Under each side motor of a spraying drone, a short stem carries a pair of nozzles. It can swing aside for transport.

- Top: it hangs on an M4 cross bolt between two ears whose inner faces are 18 mm apart. A flat plate lies 12.5 mm above the bolt's axis and reaches 16 mm to each side of it. The stem swings 101° each way without touching it.
- Bottom: the nozzle carrier has a round plug, 14.9 mm across and 20 mm long, which is closed at its top and glued in. Its shoulder lies 119.5 mm below the bolt's axis. A 2.9 mm cross screw, parallel to the bolt, enters the plug from one side, 10 mm above the shoulder.
- Load: 20 N in line with the bolt, at a nozzle tip 240 mm below it.
- Pesticide mist and daily washing.
- 2,000 a year.

A straight member with a plug in one end and a bolt across the other is a piece of tube. Drawn 6061, 18 mm outside and 15 mm inside, fills the space between the ears and slips over the plug. It is sawn, drilled and anodised.

The length is 126.5 mm: 119.5 mm from the carrier's shoulder to the bolt, and 7 mm above it. The top corner then swings on a radius of √(7² + 9²) = 11.4 mm, which passes under the plate with 1.1 mm to spare. At 101° the tube's side stands 9 / cos 11° + 16 × tan 11° = 12.3 mm above the bolt's axis at the plate's edge, and clears it by 0.2 mm.

The bolt hole is 4.1 mm, close on M4, so the nozzles don't rattle. It is also the weakest section, since the load bends the tube across it: 20 × 240 = 4,800 N mm on about 203 mm³ gives 24 MPa. The carrier's screw needs a 3.2 mm hole in one wall only.

The stem is open at the top and shut by the plug below. Without a drain, washing leaves up to about 17 ml of water and pesticide in it, which runs out over the hands of whoever swings it up. So it has a 4 mm hole through one wall, 22 mm above its lower end, just clear of the plug. The hole is in line with the one for the carrier's screw, and is drilled from the same side. The load bends the tube there with only 20 × 142.5 = 2,850 N mm, and one wall is whole, so the bolt hole remains the weakest section.

The model, in FreeCAD:

```python
"""Drop stem. z counts upward from its lower end, which stands on the carrier's shoulder; the bolt lies along x at z = 119.5."""

import FreeCAD as App
import Part
from FreeCAD import Vector

BOLT_HOLE = 4.1
STEM_D = 18
STEM_BORE = 15
STEM_L = 126.5
STEM_PLUG_L = 20
STEM_SCREW_CLEAR = 3.2
STEM_DRAIN = 4
STEM_PIVOT = 7
ALONG_X = Vector(1, 0, 0)


def tube(d, bore, length):
    return Part.makeCylinder(d / 2, length).cut(Part.makeCylinder(bore / 2, length))


stem = tube(STEM_D, STEM_BORE, STEM_L)
stem = stem.cut(Part.makeCylinder(STEM_SCREW_CLEAR / 2, STEM_D, Vector(0, 0, STEM_PLUG_L / 2), ALONG_X))
# the drain, just clear of the plug
stem = stem.cut(Part.makeCylinder(STEM_DRAIN / 2, STEM_D, Vector(0, 0, STEM_PLUG_L + STEM_DRAIN / 2), ALONG_X))
stem = stem.cut(Part.makeCylinder(BOLT_HOLE / 2, 2 * STEM_D, Vector(-STEM_D, 0, STEM_L - STEM_PIVOT), ALONG_X))

result = stem.removeSplitter()
Part.show(result)
```
